A busbar 50 mm wide brings 630 A to this plate through one M12 bolt, and the plate passes it to an upright contact tongue. Using the M12 bolt as datum, the tongue's 45 x 4 mm tenon is centred 72 mm inward, its long side along the plate. Four M6 screws hold the plate to a flat insulating block, 17.5 mm either side of the centre line, 58.5 and 86.5 mm inward. The tenon will be riveted over behind the plate, where the block has a recess 49 x 9 mm and 2 mm deep for its head, but the joint must also conduct. Earthed pins pass 33.4 mm from the centre line and need 8 mm of air, and the plate must end within 110 mm inward of the bolt. Faults push sideways on the tongue with about 175 N, 44 mm out. Yearly need: 30,000.

The plate is ETP copper strip, 50 x 4 mm, so 630 A runs at 3.2 A/mm². The width matches the busbar and leaves 8.4 mm to the earthed pins.

It is pierced and blanked from half-hard strip, then tinned. The length is 117.5 mm: 17.5 mm beyond the bolt and 100 mm inward. The M12 hole is 13.5 mm and the screw holes are 6.6 mm, which leaves 4.2 mm to the edge, about one thickness.

Riveting alone would leave a gap round the tenon. The slot is therefore punched with play, then closed by staking: three pockets along each side, 10 mm long and 0.6 mm deep, push the copper in and raise lips against the tongue. The remaining gap of about 0.05 mm is right for soft solder. Brazing would soften the half-hard copper that must resist the fault load.

CAD program (build123d, mm):

```python
"""Terminal plate. Staking closes the slot on the tongue's faces and raises lips against them; the joint is then soldered.

The origin is level with the back face, on the centre line, 117.5 mm inward of the M12 bolt, so 17.5 mm past the plate's inner end. Y points outward to the bolt, Z to the tongue's side.
"""

from build123d import *

BOTH = (1, -1)
MID = 135  # the plate's outer end
M6_HOLE = 6.6
PLATE_W, PLATE_T, PLATE_END, BOLT_H, M12_HOLE = 50, 4, 17.5, 117.5, 13.5
SCREW_X, SCREW_H = 17.5, (31, 59)
PLATE = [(-PLATE_W / 2, PLATE_END, 1), (PLATE_W / 2, PLATE_END, 1), (PLATE_W / 2, MID, 1), (-PLATE_W / 2, MID, 1)]
PLATE_HOLES = [(0, BOLT_H, M12_HOLE), *[(s * SCREW_X, h, M6_HOLE) for s in BOTH for h in SCREW_H]]
TONGUE_T = 4
ROOT_H = 45.5
TENON, SOLDER_GAP = 45, 0.05
STAKE_W, STAKE_LIP, STAKE_L, STAKE_DEEP, STAKE_PITCH = 2.5, 1.5, 10, 0.6, 18
SLOT_W, SLOT_L, SLOT_PUNCHED = TONGUE_T + 2 * SOLDER_GAP, TENON + 2 * SOLDER_GAP, TONGUE_T + 0.3


def outline(corners, holes=()):
    """A flat shape from its rounded corners and its holes (u, v, diameter)."""
    with BuildSketch() as flat:
        Polygon(*[c[:2] for c in corners], align=None)
        for u, v, r in corners:
            if r:
                fillet(flat.vertices().sort_by_distance((u, v, 0))[0], r)
        for u, v, d in holes:
            with Locations((u, v)):
                Circle(d / 2, mode=Mode.SUBTRACT)
    return flat.sketch


staked = True

shape = outline(PLATE, PLATE_HOLES)
with BuildPart() as plate:
    extrude(shape, PLATE_T)
    with Locations((0, ROOT_H, PLATE_T / 2)):
        Box(SLOT_W if staked else SLOT_PUNCHED, SLOT_L, PLATE_T, mode=Mode.SUBTRACT)
    if staked:
        with Locations((0, ROOT_H, PLATE_T)):
            with GridLocations(SLOT_W + 2 * STAKE_LIP + STAKE_W, STAKE_PITCH, 2, 3):
                Box(STAKE_W, STAKE_L, 2 * STAKE_DEEP, mode=Mode.SUBTRACT)
            with GridLocations(SLOT_W + STAKE_LIP, STAKE_PITCH, 2, 3):
                Box(STAKE_LIP, STAKE_L, 2 * STAKE_DEEP)

result = plate.part
```
